Labs will mount their own camera heads, up to 1 kg, on top of a rover's mast, and this is the platform they get. It rests on a cross-shaped support with arms 20 mm wide and 50 mm long, which takes M5 screws 24 and 42 mm from the centre on each arm. The platform must hold a 1/4-20 UNC camera stud and an SMA aerial connector that needs a 6.5 mm hole. The aerial's thin lead goes down at the centre through a bush for an 8 mm hole. Camera brackets differ, so spare fixing points are welcome. Reckon with three times the weight in knocks. It is used outdoors in the dry, and one is needed a year.

A flat plate is enough, since the support below gives the stiffness. It is laser-cut from 3 mm 6061-T6, 152 x 144 mm, and tumbled to take off the edges. The corners are cut back by 34 mm and rounded.

The stud's hole is 6.6 mm, at 32 and 54 mm from the centre lines, clear of the arms so that the stud's head fits underneath. The nearest support screw is 34 mm away. A 1 kg head in a knock gives 29 N × 34 mm = 1 N m, which over a strip about 40 mm wide is 17 MPa.

Eight 5.5 mm holes match the support, and the 8 mm centre hole takes the lead's bush. The SMA hole is near another edge, so the aerial can hang down beside the mast. Twelve 5 mm holes in three rectangles serve other camera brackets. They cost nothing extra on the laser.

CAD program (CadQuery, mm):

```python
"""Head plate."""

import math
import cadquery as cq

CLEAR = {3: 3.4, 4: 4.5, 5: 5.5, 6: 6.6, 8: 9}
BUSH_HOLE = 8
SPIDER_HOLES = (24, 42)
HEAD_W, HEAD_L, HEAD_T, HEAD_CORNER = 152, 144, 3, 34
HEAD_HOLES, CAMERA_STUD, AERIAL_AT = ((42, 38), (60, 38), (42, 54)), (32, 54), (-58, -14)
BOTH = (-1, 1)


def grid(size, about=(0, 0)):
    """The four corners of a hole pattern."""
    return [(about[0] + i * size[0] / 2, about[1] + j * size[1] / 2) for i in BOTH for j in BOTH]


def polar(r, angle):
    return r * math.cos(math.radians(angle)), r * math.sin(math.radians(angle))


SPIDER_SCREWS = [(round(x), round(y)) for a in (0, 90, 180, 270) for x, y in (polar(r, a) for r in SPIDER_HOLES)]

plate = (
    cq.Workplane("XY")
    .box(HEAD_W, HEAD_L, HEAD_T, centered=(True, True, False))
    .edges("|Z")
    .chamfer(HEAD_CORNER)
    .edges("|Z")
    .fillet(10)
    .faces(">Z")
    .workplane(origin=(0, 0, 0))
    .pushPoints([p for x, y in HEAD_HOLES for p in grid((2 * x, 2 * y))])
    .hole(5)
    .pushPoints(SPIDER_SCREWS)
    .hole(CLEAR[5])
    .pushPoints([(0, 0)])
    .hole(BUSH_HOLE)
    .pushPoints([CAMERA_STUD])
    .hole(CLEAR[6])  # 1/4-20 UNC camera stud
    .pushPoints([AERIAL_AT])
    .hole(6.5)  # SMA bulkhead
)

result = plate
```
